- A ledge inside the rear skirt panel of a robot. It closes the joint round a service hatch and holds the hatch's two screws.
- Datum: the robot's axis; heights above the floor.
- The panel is 3.9 mm ABS. Outside it is elliptical: half width 139 and rear depth 127 mm at 840; 111 and 91 at 920; 96 and 68 at 980.
- The hatch opening runs from 809 to 968 on the centre line and is 196 mm wide at its widest. The hatch is as thick as the panel and lies flush.
- Hatch screws: M3, at x = ±86, height 878, square to the skin.
- A nylon stay, 10 mm high, is bonded across the frame's inner face at height 944. Two screws at x = ±8 draw it, and the panel's top with it, against the mast. Tools must pass to them.
- The panel's upper edge, 978 in the middle and 942 at x = ±92, must stay free.
- Load: a 50 N push on the hatch.
- 300 a year.

The ledge has to lie against a surface curved both ways, so I form it from ABS sheet as the panel is. The two can then be cemented, with 0.15 mm left for the joint. The wall is 2.9 mm.

The window is an ellipse 136 mm wide and 128 mm high, centred at 888. It reaches up to 952, so a key passes straight to the screws at 944. At that height it is 66 mm wide, and the stay is bonded to the frame on both sides of it. Seen from behind, the hatch opening shows 15 mm of ledge at the bottom, 16 mm at the top and 30 mm at the sides.

The sides are wide because the screws sit there. Each has a 4 mm hole for a heat-set M3 insert, its centre 19 mm from the window's edge in the same view; threads cut in ABS would soon strip.

Below the opening the frame runs on to 795 for cement. Its top is routed to the panel's own upper edge. The hatch is screwed on while the cement sets, so the gap round it comes out even.

CAD program (build123d, mm):

```python
"""Hatch frame. Cemented in with the hatch screwed to it, which sets the gap round the hatch."""

import math
from functools import cache
from build123d import *

LEFT = 1
RIGHT = -1
REAR = 1
SIDES = (LEFT, RIGHT)
INSERT_HOLE = 4
BOND = 0.15
SKIRT_WALL = 3.9
FRAME_WALL = 2.9
SKIRT = [(-15, 253, 253, 253, 2, 2), (60, 260, 260, 260, 2, 2), (160, 260, 260, 260, 2, 2), (300, 255, 258, 254, 2, 2), (500, 231, 237, 229, 2, 2),
         (700, 184, 191, 179, 2, 2), (840, 139, 141, 127, 2, 2), (920, 111, 109, 91, 2, 2), (980, 96, 91, 68, 2, 2), (1030, 93, 81, 64, 2, 2), (1120, 91, 70, 62, 2, 2)]
SKIRT_TOP = 1070
HATCH_SCREW = (86, 878)
FRAME_BOX, FRAME_WINDOW = (36, 795, 982), (68, 64, 888)  # ledge behind the hatch: from y, from z, to z; half width, half height, z
BELT_EDGE = [(0, 978), (40, 974), (72, 960), (92, 942), (101, 924), (112, 912), (130, 909)]
CUT = Mode.SUBTRACT


def sin(degrees):
    return math.sin(math.radians(degrees))


def cos(degrees):
    return math.cos(math.radians(degrees))


def ease(t):
    t = min(max(t, 0), 1)
    return t * t * (3 - 2 * t)


def faired(rows, step):
    """Rows at even steps, on curves that pass through the given ones and never overshoot them."""
    spans = [math.hypot(b[0] - a[0], max(abs(v - u) for u, v in zip(a[1:5], b[1:5]))) for a, b in zip(rows, rows[1:])]
    rates = [[(v - u) / h for u, v in zip(a, b)] for a, b, h in zip(rows, rows[1:], spans)]
    slopes = [rates[0], *([2 * p * q / (p + q) if p * q > 0 else 0 for p, q in zip(a, b)] for a, b in zip(rates, rates[1:])), rates[-1]]
    count, out = round(sum(spans) / step), []
    for i in range(count + 1):
        s, k = i * sum(spans) / count, 0
        while k < len(spans) - 1 and s > spans[k]:
            s, k = s - spans[k], k + 1
        t, h = s / spans[k], spans[k]
        out.append([a + (b - a) * ease(t) + h * t * (1 - t) * (p * (1 - t) - q * t) for a, b, p, q in zip(rows[k], rows[k + 1], slopes[k], slopes[k + 1])])
    return out


def oval(angle, fullness):
    size = (abs(cos(angle)) ** fullness + abs(sin(angle)) ** fullness) ** (-1 / fullness)
    return cos(angle) * size, sin(angle) * size


def upright_rings(rows, low, high, step, count, side, lift=lambda angle, height: 0):
    """Level sections between two heights. Each starts opposite the side that is kept."""
    rings = []
    for height, half, front, back, full_front, full_back in faired(rows, step):
        if low <= height <= high:
            rings.append([])
            for angle in (360 * k / count - 90 * side for k in range(count)):
                u, v = oval(angle, full_back if sin(angle) > 0 else full_front)
                more = lift(angle, height)
                rings[-1].append(Vector((half + more) * u, ((back if v > 0 else front) + more) * v, height))
    return rings


def hull(rings, inset):
    """A smooth solid through the rings, with its whole skin set in by inset."""
    wires, count = [], len(rings[0])
    for i, ring in enumerate(rings):
        below, above = rings[max(i - 1, 0)], rings[min(i + 1, len(rings) - 1)]
        spots = [p - (ring[(k + 1) % count] - ring[k - 1]).cross(above[k] - below[k]).normalized() * inset for k, p in enumerate(ring)]
        if i in (0, len(rings) - 1):
            middle, normal = sum(spots, Vector()) / count, (ring[count // 3] - ring[0]).cross(ring[count // 2] - ring[0]).normalized()
            spots = [p - normal * (p - middle).dot(normal) for p in spots]
        wires.append(Wire([Edge.make_spline(spots[1:], parameters=list(range(count - 1))), Edge.make_line(spots[-1], spots[1])]))
    return Solid.make_loft(wires)


@cache
def skirt_body(side, inset, low=SKIRT[0][0], high=SKIRT[-1][0]):
    return hull(upright_rings(SKIRT, low, high, 24, 24, side), inset)


def slab(side, start, low, high, half=300):
    """What lies beyond y = start on one side, between two heights."""
    return Solid.make_box(2 * half, 300, high - low, Plane((-half, side * start + min(side * 300, 0), low)))


def symmetric(half, closed=False):
    """A curve through points (x, z) and their mirror images."""
    others = [(-x, z) for x, z in reversed(half) if x]
    return Edge.make_spline(half + others, periodic=True) if closed else Edge.make_spline(others + half)


def cutout(half, to=None):
    """A face bounded by a symmetric curve: closed on itself, or run square to the height given."""
    if to is None:
        return Face(Wire([symmetric(half, closed=True)]))
    x, z = half[-1]
    return Face(Wire([symmetric(half), *Wire.make_polygon([(x, z), (x + 60, z), (x + 60, to), (-x - 60, to), (-x - 60, z), (-x, z)], close=False).edges()]))


def prism(face, side):
    """A face drawn in x and z, swept through the shell on that side."""
    return Solid.extrude(Plane.XZ.offset(side) * face, (0, side * 300, 0))


def on_skin(body, side, x, z):
    """The place on a body's skin at x and z, with its z axis pointing out."""
    point, normal = max(body.find_intersection_points(Axis((x, 0, z), (0, side, 0))), key=lambda hit: side * hit[0].Y)
    return Plane(point, x_dir=Vector(0, 0, 1).cross(normal), z_dir=normal).location


@cache
def on_skirt(side, z, x=0):
    return on_skin(skirt_body(side, 0), side, x, z)


def rod(place, d, half=12):
    """A drill's way through a wall."""
    return Solid.make_cylinder(d / 2, 2 * half, Plane(place).offset(-half))


def wall(outer, inner, keep):
    return (outer & keep) - inner


def hatch_screws():
    return [on_skirt(REAR, HATCH_SCREW[1], side * HATCH_SCREW[0]) for side in SIDES]


def over_the_belt_edge():
    return cutout(BELT_EDGE, SKIRT_TOP + 60)


def hip_body(inset):
    return skirt_body(REAR, inset, FRAME_BOX[1] - 50, FRAME_BOX[2] + 50)


def frame_window():
    half, high, z = FRAME_WINDOW
    return Pos(0, z) * Face(Wire.make_ellipse(half, high))


with BuildPart() as frame:
    add(wall(hip_body(SKIRT_WALL + BOND), hip_body(SKIRT_WALL + BOND + FRAME_WALL), slab(REAR, *FRAME_BOX)))
    add([prism(frame_window(), REAR), prism(over_the_belt_edge(), REAR)], mode=CUT)
    add([rod(place, INSERT_HOLE) for place in hatch_screws()], mode=CUT)

result = frame.part
```
